Four leads leave a dry electronics box through an open-topped notch in its plastic wall, and we need the piece that closes the notch round them. Outside the box there is spray liquid and vibration.

Measure x from the box's centreline and z from the notch's floor. The notch runs from x -25 to 57 at its top, z 30.2. Its flanks lean in by 5° toward the floor, with 3 mm corners. The wall is 2 mm thick at the top and 2.6 mm at the floor. A foam gasket presses on the wall's top edge and has to seal across your piece as well.

Leads:
- two of 5.5 mm at x ±16.5, z 6
- one of 3 mm at x 50, z 26.5
- one of 2.5 mm at x 35, z 23

Lugs and plugs are fitted to the leads after they have been threaded through. Two boxes a drone make 6,000 a year.

The notch narrows downward, so a soft wedge pushed in from above seals better the further it goes. I press it in EPDM, which stands up to water and grips without glue.

The block is 6 mm thick, with a groove round its edge for the wall. The groove's floor is 0.9 mm larger than the notch all round, so the rubber is squeezed when it is home. The groove is 0.2 mm narrower than the wall and widens downward as the wall does. That leaves a lip on each face, which reaches 2 mm past the notch and stops the seal from being pulled through.

Each hole is 0.3 mm smaller than its lead. The holes can stay closed rings, because the lugs and plugs go on later. The top is flat and level with the wall, so the foam runs over both without a step. One slide in the mould is enough.

The part in CadQuery (millimetres):

```python
"""End seal. x runs along the wall from the box's centreline and y through the wall; z is measured from the ground under the drone, so the notch's floor is at z 574.5."""

from math import radians, tan
import cadquery as cq


def tand(angle):
    return tan(radians(angle))


AXIS_Z = 580  # height of the drone's side arms and frame rails above the ground
RAIL_H = 55
RAIL_LOW, RAIL_TOP = AXIS_Z - RAIL_H / 2, AXIS_Z + RAIL_H / 2
BOSS_H = 16
FOAM_GAP = 2.8
BOX_TOP = RAIL_TOP - FOAM_GAP
BOX_WALL = 2
BOX_DRAFT = 0.6
END_NOTCH = (-25, 57)
NOTCH_LOW = 574.5
NOTCH_LEAN = 5
LEAD_SEAL_T, LEAD_SEAL_LIP, LEAD_SEAL_TIGHT, LEAD_GRIP = 6, 2, 0.9, 0.3  # tight in the notch, and on each lead
SUPPLY_D = 5.5
SIGNAL_D = 3
THIN_D = 2.5
BOARD_T = 3
BOARD_Z = RAIL_LOW + BOSS_H
BOARD_TOP = BOARD_Z + BOARD_T
MOTOR_LUGS = [[(50, 7, 0), (50, -7, 0)], [(-16.5, -2, 90), (16.5, -2, 90)], [(-50, -7, 180), (-50, 7, 180)]]  # plus and minus of three arms: x, y, heading
TERMINALS = {4: (9, 6), 6: (13, 19)}  # width and height by thread
LUGS = {4: (9, 1, 6, 22), 6: (12, 1.6, 10.5, 30)}  # the palm's width and thickness, the barrel's diameter and end, by screw
BUS_PLUGS = {"left": (50, -19.5), "end": (50, 19.5), "right": (-50, -19.5), "throttle": (-35, -19.5), "link": (34, -19.5), "unit": (35, 19.5)}  # sealed and latching


def notch(span, thickness, grow=0):
    """A plug with the outline of the notch in the box's wall, which narrows downward; grow makes it larger."""
    first, last, low = span[0] - grow, span[1] + grow, NOTCH_LOW - grow
    lean = (BOX_TOP - low) * tand(NOTCH_LEAN)
    return (
        cq.Workplane("XZ")
        .polyline([(first, BOX_TOP), (first + lean, low), (last - lean, low), (last, BOX_TOP)])
        .close()
        .extrude(thickness / 2, both=True)
        .edges("|Y")
        .edges("<Z")
        .fillet(3 + grow)
    )


SUPPLY_Z = BOARD_TOP + TERMINALS[4][1] + LUGS[4][2] / 2  # of the leads as they leave their lugs
END_SIGNAL_WAY, CAMERA_WAY = (BUS_PLUGS["end"][0], 601), (BUS_PLUGS["unit"][0], 597.5)
span = END_NOTCH
ways = [*((SUPPLY_D, x, SUPPLY_Z) for x, _, _ in MOTOR_LUGS[1]), (SIGNAL_D, *END_SIGNAL_WAY), (THIN_D, *CAMERA_WAY)]

half = LEAD_SEAL_T / 2

# the box's wall, which thickens downward by its draft
wall_low = NOTCH_LOW - 5
wall_top_y = BOX_WALL / 2 - 0.1
wall_low_y = wall_top_y + (BOX_TOP - wall_low) * tand(BOX_DRAFT)
wall = (
    cq.Workplane("YZ")
    .workplane(offset=span[0] - 5)
    .polyline([(-wall_top_y, BOX_TOP), (-wall_low_y, wall_low), (wall_low_y, wall_low), (wall_top_y, BOX_TOP)])
    .close()
    .extrude(span[1] - span[0] + 10)
)
groove = wall.cut(notch(span, LEAD_SEAL_T, LEAD_SEAL_TIGHT))

seal = notch(span, LEAD_SEAL_T, LEAD_SEAL_LIP).cut(groove)
for d, x, z in ways:
    seal = seal.cut(cq.Workplane("XZ").center(x, z).circle((d - LEAD_GRIP) / 2).extrude(half, both=True))

result = seal
```
